A motor below a vacuum chamber swings a shutter inside it through 85°, and this part carries the 5.96 mm ground shaft through a 26 mm hole in the 15 mm base plate, tight enough for 1e-5 mbar; 40 are needed a year. It houses a ball bearing of 6 × 13 × 5 mm on the air side and, entered from the vacuum side, two 6 × 2 mm O-rings with a 2 mm spacer between them and a slit plastic bush, which guides the shaft over 6 mm in a 9 mm bore and has a 0.3 mm barb about 3 mm below its flange. A 28 × 2 mm O-ring seals on the plate's top; the part also clamps the motor's 2 mm bracket under the plate, where a coupling begins 32.5 mm below the plate's top, and the shutter's overhang tilts the shaft with 0.03 N m.

Built like a hollow bolt, it goes in from above and is drawn down by a nut. A 39 mm flange holds the 28 × 2 O-ring in a groove 1.5 mm deep, which squeezes it by 25%. Below, M25 × 1.5 ends 22 mm under the plate's top: 15 for the plate, 2 for the bracket and 5 for a thin nut, clear of the coupling. Flats 36 mm apart let a spanner hold the flange meanwhile.

The 9 mm seal bore leaves (9 − 5.96)/2 = 1.52 mm for a 2 mm cord, a squeeze of 24%. It is 13.4 mm deep for rings, spacer and bush. Air pushes the rings toward the vacuum with 0.1 × 36 mm² = 3.6 N, so a groove catches the bush's barb. A 20° mouth lets the rings enter uncut, but they then swell into the barb's groove, whose far edge, if left square, would be a step of 0.35 mm that can nick them. So that edge has a 20° chamfer too, 0.35 mm wide and 0.35/tan 20° = 1 mm long; it ends 5.6 mm deep, short of the rings' place at 6 mm.

Bearing and bush stand 26.5 mm apart, so the tilt loads each with only 0.03/0.0265 = 1.1 N. The bearing's shoulder touches its outer ring only. Turned 304 gives smooth sealing faces and doesn't rust.

The part in OpenSCAD (millimetres):

```openscad
// Shutter feedthrough.

$fn = 96;
eps = 0.01;

RELIEF = 3.15;  // width of the groove in which the thread ends
GROOVE = [2.65, 1.5];  // O-ring cord: width and depth of its face groove
BASE_T = 15;
PORT_BOLT = 25.4;
PORT_SEAL = 28;
PORT_THREAD = 25;
PORT_PITCH = 1.5;
PORT_SHANK = BASE_T - 4;
PORT_STEM = BASE_T + 7;
SHAFT_D = 6;
SEAL_BORE = 9;
SEAL_ROOM = 2.7;
SEAL_SPACER = 2;
BUSH_L = 6;
BEARING_686 = [6, 13, 5];
BEARING_PRESS = 0.015;
BARB = 0.3;
BARB_NECK = 2.65;
BARB_GROOVE = 2;
SEAL_DEPTH = BUSH_L + 2 * SEAL_ROOM + SEAL_SPACER;
FEEDTHROUGH_D = 39;
FEEDTHROUGH_FLATS = 36;
FEEDTHROUGH_T = 8;
FEEDTHROUGH_BOSS = 26;
FEEDTHROUGH_TOP = 10;
FEEDTHROUGH_CHAMFER = 0.8;
SIDES = [-1, 1];

function tenths(x) = round(10 * x) / 10;

module disc(diameter, low, high) {
    translate([0, 0, min(low, high)])
        cylinder(d = diameter, h = abs(high - low));
}

// A chamfer at the mouth of a bore.
module lead_in(diameter, z, into, width = 0.4, angle = 45) {
    r = diameter / 2;
    depth = tenths(width / tan(angle));
    rotate_extrude()
        polygon([
            [0, z - into * eps], [r + width, z - into * eps], [r + width, z],
            [r, z + into * depth], [0, z + into * depth]
        ]);
}

// A threaded end, with a relief at its shoulder and a chamfer at its tip.
module spigot(size, pitch, shoulder, tip) {
    r = size / 2;
    lead = tenths(0.7 * pitch + 0.01);
    way = sign(tip - shoulder);
    neck = shoulder + way * RELIEF;
    rotate_extrude()
        polygon([
            [0, shoulder - way], [r - lead, shoulder - way], [r - lead, neck], [r, neck],
            [r, tip - way * lead], [r - lead, tip], [0, tip]
        ]);
}

module flats(across, low, high) {
    for (side = SIDES)
        translate([-30, side * (across / 2 + 5) - 5, low - eps])
            cube([60, 10, high - low + 2 * eps]);
}

module seal_groove(inside, z, into) {
    width = GROOVE[0];
    depth = GROOVE[1];
    low = min(z - into * eps, z + into * depth);
    rotate_extrude()
        translate([inside / 2, low])
            square([width, depth + eps]);
}

module port_stem() {
    disc(PORT_BOLT, -PORT_SHANK, 1);
    spigot(PORT_THREAD, PORT_PITCH, -PORT_SHANK, -PORT_STEM);
}

// Takes two O-rings, their spacer and the bush that keeps them in.
module seal_bore(mouth, into) {
    barb = mouth + into * (BARB_NECK - 0.05);
    disc(SEAL_BORE, mouth - into * eps, mouth + into * SEAL_DEPTH);
    disc(SEAL_BORE + 2 * BARB + 0.1, barb, barb + into * BARB_GROOVE);
    lead_in(SEAL_BORE, mouth, into, 0.5, 20);
    lead_in(SEAL_BORE, barb + into * BARB_GROOVE, into, BARB + 0.05, 20);  // leads the rings out of the barb's groove
}

// Its shoulder touches the outer ring only.
module bearing_seat(bearing, mouth, floor_z) {
    inside = bearing[0];
    outside = bearing[1];
    into = sign(floor_z - mouth);
    disc(outside - BEARING_PRESS, mouth - into * eps, floor_z);
    disc(round((inside + 2.5 * outside) / 3.5), mouth, floor_z + into);
    lead_in(outside - BEARING_PRESS, mouth, into, 0.3, 30);
}

module flange() {
    difference() {
        rotate_extrude()
            polygon([
                [0, 0], [FEEDTHROUGH_D / 2, 0],
                [FEEDTHROUGH_D / 2, FEEDTHROUGH_T - FEEDTHROUGH_CHAMFER],
                [FEEDTHROUGH_D / 2 - FEEDTHROUGH_CHAMFER, FEEDTHROUGH_T],
                [0, FEEDTHROUGH_T]
            ]);
        flats(FEEDTHROUGH_FLATS, 0, FEEDTHROUGH_T);
        seal_groove(PORT_SEAL, 0, 1);
    }
}

difference() {
    union() {
        flange();
        disc(FEEDTHROUGH_BOSS, FEEDTHROUGH_T - 1, FEEDTHROUGH_TOP);
        port_stem();
    }
    disc(SHAFT_D + 0.5, -PORT_STEM - eps, FEEDTHROUGH_TOP + eps);
    seal_bore(FEEDTHROUGH_TOP, -1);
    bearing_seat(BEARING_686, -PORT_STEM, BEARING_686[2] - PORT_STEM);
}
```
